- Two of these carry the swinging motor seat of a belt grinder on one fixed hinge shaft, 121 mm apart between their middles. 800 are needed a year.
- Datum: the hinge axis. The shaft measures 24.94 mm. Each lug takes a bought lined bush, 25 bore, 28 outside, 20 long.
- The seat is an upright 10 mm steel plate. Its rear face lies 84 mm ahead of the axis, and its lower edge 11 mm below it. On the belt's side it ends 1 mm short of the outer face of the lug there.
- The motor's foot lies on that rear face and starts 27 mm above the axis.
- The seat swings about 14 degrees forward and 9 back when the belt is set or changed.
- Load: the belt pulls 500 N forward, 261 mm to the side of the farther lug, and the tensioner pushes 246 N back at 82 mm. The nearer lug takes (500 x 261 - 246 x 82) / 121 = 910 N.
- Steel grit settles here.

The lug has to hold a bush in line with a second one, 121 mm away, on a shaft with only 0.06 mm of play. Welding would pull two finished bores out of line, so the 28 mm bore is machined after the lugs are on the seat.

That leaves a plain block, which I saw from 50 x 20 mm flat bar in S235, 109 mm long. It welds straight to the seat plate and is powder coated with the bore masked.

The 20 mm thickness supports the bush over its full length. At 910 N the bush sees 910 / (25 x 20) = 1.8 MPa.

The 50 mm height leaves 11 mm of steel above and below the bore. It also keeps the top 2 mm under the motor's foot, so the lug needs no notch. The plate covers 36 mm of that height, enough for a weld on both flanks of the farther lug. The nearer lug stands 1 mm past the plate's side edge, so its outer flank has no plate to weld to. I weld it on the inner flank and along the plate's lower edge, 19 mm, both with a 4 mm throat. If the lower run takes the whole 910 N, it sees 910 / (19 x 4) = 12 MPa. The flank run then holds the 11 mm offset and sees 910 x 11 / (4 x 36² / 6) = 12 MPa. Both are little for S235. The rear end stops 25 mm behind the axis, which gives the same 11 mm there.

The part in build123d (millimetres):

```python
"""Seat lug."""

from functools import cache
from math import acos, sin, tan
from build123d import *

CUT = Mode.SUBTRACT
SEAT_Y = 234
SEAT_T = 10
PIVOT_Y = 328
SEAT_BUSH_D = 28
LUG_T = 20
LUG_H = 50


def about(width):
    return -width / 2, width / 2


def side(x=0):
    """The plane at x that is drawn in (y, z) and extrudes to the right."""
    return Plane.YZ.offset(x)


def outline(*corners):
    """A face through corners (u, v) or (u, v, radius)."""
    points, ends, edges = [Vector(c[0], c[1]) for c in corners], [], []
    for k, corner in enumerate(corners):
        here, radius = points[k], corner[2] if len(corner) > 2 else 0
        back, on = (points[k - 1] - here).normalized(), (points[(k + 1) % len(points)] - here).normalized()
        half = acos(max(-1, back.dot(on))) / 2
        ends.append((here + back * radius / tan(half), here + on * radius / tan(half)))
        if radius:
            edges.append(Edge.make_three_point_arc(ends[k][0], here + (back + on).normalized() * radius * (1 / sin(half) - 1), ends[k][1]))
    edges += [Edge.make_line(a[1], b[0]) for a, b in zip(ends, ends[1:] + ends[:1]) if (a[1] - b[0]).length > 1e-6]
    face = Face(Wire.combine(edges)[0])
    return face if face.normal_at().Z > 0 else -face


def prism(face, plane, length, mode=Mode.ADD):
    extrude(plane * face, amount=length, dir=plane.z_dir, mode=mode)


def rectangle(u, v, radius=0):
    return outline((u[0], v[0], radius), (u[1], v[0], radius), (u[1], v[1], radius), (u[0], v[1], radius))


def rounds(d, plane, length, places=((0, 0),), mode=Mode.ADD):
    for place in places:
        prism(Pos(*place) * Face(Wire.make_circle(d / 2)), plane, length, mode)


def holes(d, plane, depth, places=((0, 0),)):
    rounds(d, plane, depth, places, CUT)


@cache
def make_seat_lug():
    with BuildPart() as lug:
        prism(rectangle((SEAT_Y + SEAT_T - PIVOT_Y, LUG_H / 2), about(LUG_H)), side(), LUG_T)
        holes(SEAT_BUSH_D, side(), LUG_T)
    return lug.part


result = make_seat_lug()
```
